Please design the link between a cylinder's hollow rod and the aluminium fork above it.

The rod is 15.93 mm outside, with an M14 × 1 thread 14 mm deep in its end. The fork has a 12 mm thick bridge, tapped M14 × 1 right through. The faces of rod and fork stand 20 mm apart, on one axis. The part must leave the fork's inside free above the bridge.

It carries up to 4.2 kN, push or pull, and the ball screw's 1.3 N m of torque in both directions. To stay tight, both threads are pulled up with 15 N m, so a spanner must find a hold here: the chromed rod can't be gripped. It stays in view, in room air. 180 a year.

Tightening to 15 N m on M14 puts about 5.4 kN on the joint, and a push adds 4.2 kN. A round shoulder of the rod's size would offer the aluminium only 45 mm², or about 215 MPa. So the spanner's hexagon goes directly under the fork. At 17 mm across flats it bears on 96 mm², which brings this down to 100 MPa.

The part is turned from 42CrMo4, then the hexagon is milled, 7 mm high. The rest of the 20 mm body is 15.9 mm round and runs on flush from the rod. An M14 × 1 stud stands at each end, 12 mm long, level with the top of the fork's bridge and inside the rod's 14 mm of thread.

A 12.6 mm relief behind each thread lets the faces seat fully. There, the tightening and a 4.2 kN pull together give at most 77 MPa. Nickel plating keeps off rust.

The model, in build123d:

```python
"""Rod end."""

from functools import cache
from build123d import *

ROD_END_D, ROD_END_L, ROD_END_AF, ROD_END_HEX, ROD_CHAMFER = 15.9, 20, 17, 7, 0.3
STUD_D = 14
STUD_L = 12
THREAD_CHAMFER = 0.6
RELIEF_D, RELIEF_L = 12.6, 1.5  # thread relief


@cache
def make_rod_end():
    """A stud at each end, M14 x 1, and a hexagon that bears on the fork."""
    r, stud, half = ROD_END_D / 2, STUD_D / 2, ROD_END_L / 2
    end = [(r, half - ROD_CHAMFER), (r - ROD_CHAMFER, half), (RELIEF_D / 2, half), (RELIEF_D / 2, half + RELIEF_L), (stud, half + RELIEF_L),
           (stud, half + STUD_L - THREAD_CHAMFER), (stud - THREAD_CHAMFER, half + STUD_L), (0, half + STUD_L)]
    with BuildPart() as rod_end:
        with BuildSketch(Plane.XZ):
            Polygon(*[(x, -z) for x, z in reversed(end)], *end, align=None)
        revolve(axis=Axis.Z)
        with BuildSketch(Plane.XY.offset(half)):
            RegularPolygon(ROD_END_AF / 2, 6, major_radius=False)
        extrude(amount=-ROD_END_HEX)
    return rod_end.part


result = make_rod_end()
```
